- Threaded opening in the middle of a receiver's dished head, through which the inside is inspected. A plug closes it in service.
- Datum: the outer apex of the head's crown, before it is pierced. Outward is positive.
- Head: crown radius 400 outside, wall 3.04, with a central hole of 84.
- Plug: G2 thread to ISO 228, 18 long under a collar of 80. It seals on a flat copper ring, 60 x 68 and 2 thick.
- The face under the copper ring lies at +6.8, square to the axis.
- At 11 bar the plug is pushed out with 1.1 MPa x 3,630 mm² = 4.0 kN.
- Moist air inside. The plug comes out only for inspections.
- One in each of two heads, 3,000 a year.

A 3 mm head cannot hold a G2 thread, so a thick ring is welded into it. I turn it from heavy S235 tube: sealing face, bore and thread come from one chucking, so the copper ring lies square to the thread.

- **Length 22.** The plug enters 16 mm, its 18 less the 2 mm seal. The other 6 mm keep its tip inside the boss.
- **Outside 83.8.** This leaves 0.1 round it in the head's hole. The wall beside the thread is 12.1.
- **Strength of the head.** The hole takes 84 x 3.04 = 255 mm² out of the head's section. The boss puts back 2 x 12.1 x 22 = 532 mm².
- **Position.** At the hole's edge it stands about 9 mm proud outside and 10 mm inside, which leaves a shoulder for a fillet weld.

The outer edges have 0.5 chamfers. The bore's is only 0.3, so the copper ring loses just 0.1 of its width to it.

The model, in FreeCAD:

```python
"""Inspection boss. Weld socket; z = 0 is its sealing face."""

import FreeCAD as App
import Part
from FreeCAD import Vector

DOWN = Vector(0, 0, -1)
ZERO = Vector(0, 0, 0)

G2_D = 59.61  # ISO 228 G2
WELD_GAP = 0.2  # weld beads are left off
BOSS_D = 84
BOSS_L = 22

socket = Part.makeCylinder((BOSS_D - WELD_GAP) / 2, BOSS_L, ZERO, DOWN)
rims = [e for e in socket.Edges if isinstance(e.Curve, Part.Circle)]
socket = socket.makeChamfer(0.5, rims)

socket = socket.cut(Part.makeCylinder(G2_D / 2, BOSS_L, ZERO, DOWN))
mouth = [
    e for e in socket.Edges
    if isinstance(e.Curve, Part.Circle)
    and abs(e.Curve.Radius - G2_D / 2) < 0.001
    and abs(e.Curve.Center.z) < 0.001
]
socket = socket.makeChamfer(0.3, mouth)

result = socket
Part.show(result)
```
